In each phase of a 12 kV, 630 A disconnector a pair of copper blades swings down 60° about a shaft and must grip this fixed contact when closed; 3,000 are needed a year, working in dry insulating gas and carrying 20 kA for 2 s in a fault. From the shaft's axis, the blades reach 128 mm and are 28 mm wide, with a heel between 104 and 125 mm whose edge stands 36 mm above their centre line and is bevelled 1.5 mm deep over 3 mm on both faces, and two 118 N springs press them together to 7.2 mm apart when they hold nothing. The contact is carried by an upright copper plate, 8 mm thick and 56 mm high, centred on the shaft's level, with its near face at 141 mm and a slot 24.1 high by 8.1 mm wide on the shaft's level, and the blades must stay on it for at least their first 25° and find it again when 2 mm out of line.

The blades close to 7.2 mm, so an 8 mm plate spreads them 0.4 mm a side and leaves that much for wear. I laser-cut it from 8 mm copper, braze its 24 mm tab into the slot, and silver it after that. The tab's 192 mm² carries 630 A at 3.3 A/mm².

It starts 112 mm from the shaft, so the blades overlap it by 16 mm. Upward it needs only 15 mm. Downward it reaches 33 mm, because the blades leave that way: their heels still touch its flat faces until about 29°.

The lower edge is where they come back in. It is ground on both faces, 1.2 mm deep over 8 mm, which makes an 8.5° ramp and a 5.6 mm tip. That leaves 0.8 mm a side inside the closed blades. The bevels on the blades' own edges add 1.5 mm, so the blades find it up to 2.3 mm out of line. Three corners are rounded 3 mm to ease the electric field: the two toward the shaft, and the lower one at the plate, which hangs free 5 mm below the plate's edge and would be left sharp if only the first two were rounded. The upper one at the plate stays square, since the plate covers it.

The model, in build123d:

```python
"""Jaw. Reaches far below the shaft's axis, so that the blades stay on it for the first 29 degrees of their swing.

x = 0 is its free edge, 112 mm from the shaft's axis; y = 0 is the shaft's level, with y upward; z = 0 is one face.
"""

from build123d import *

CUT = Mode.SUBTRACT
FEET = 160
TANK_W = 495
SIDE_X = TANK_W / 2
AXIS_Z = FEET + 250
STUB_END = -73.5
HEAD_T = 22
TERMINAL_X = SIDE_X + STUB_END - HEAD_T
BLADE_AT = (3, AXIS_Z)
BAR_T = 8
BLADE_L = 128
JAW_FROM, JAW_TOP, JAW_LOW, TAB = 112, 15, -33, 24
JAW_BEVEL = (8, 1.2)


def lead_in(edge, inward, t, bevel):
    """What is ground off both faces of a contact t thick, along its edge at y = edge."""
    long, deep = bevel
    with BuildPart() as waste:
        with BuildSketch(Plane.YZ):
            Polygon((edge, 0), (edge + inward * long, 0), (edge, deep), align=None)
        extrude(amount=BLADE_L, both=True)
        mirror(about=Plane.XY.offset(t / 2))
    return waste.part


length = TERMINAL_X - BAR_T - BLADE_AT[0] - JAW_FROM
with BuildPart() as jaw:
    with BuildSketch() as outline:
        with Locations((0, JAW_LOW)):
            Rectangle(length, JAW_TOP - JAW_LOW, align=Align.MIN)
        corners = outline.vertices().group_by(Axis.X)
        fillet(corners[0] + corners[-1].sort_by(Axis.Y)[:1], 3)  # the lower corner at the plate hangs free below it
        with Locations((length, 0)):
            Rectangle(BAR_T, TAB, align=(Align.MIN, Align.CENTER))
    extrude(amount=BAR_T)
    add(lead_in(JAW_LOW, 1, BAR_T, JAW_BEVEL), mode=CUT)

result = jaw.part
```
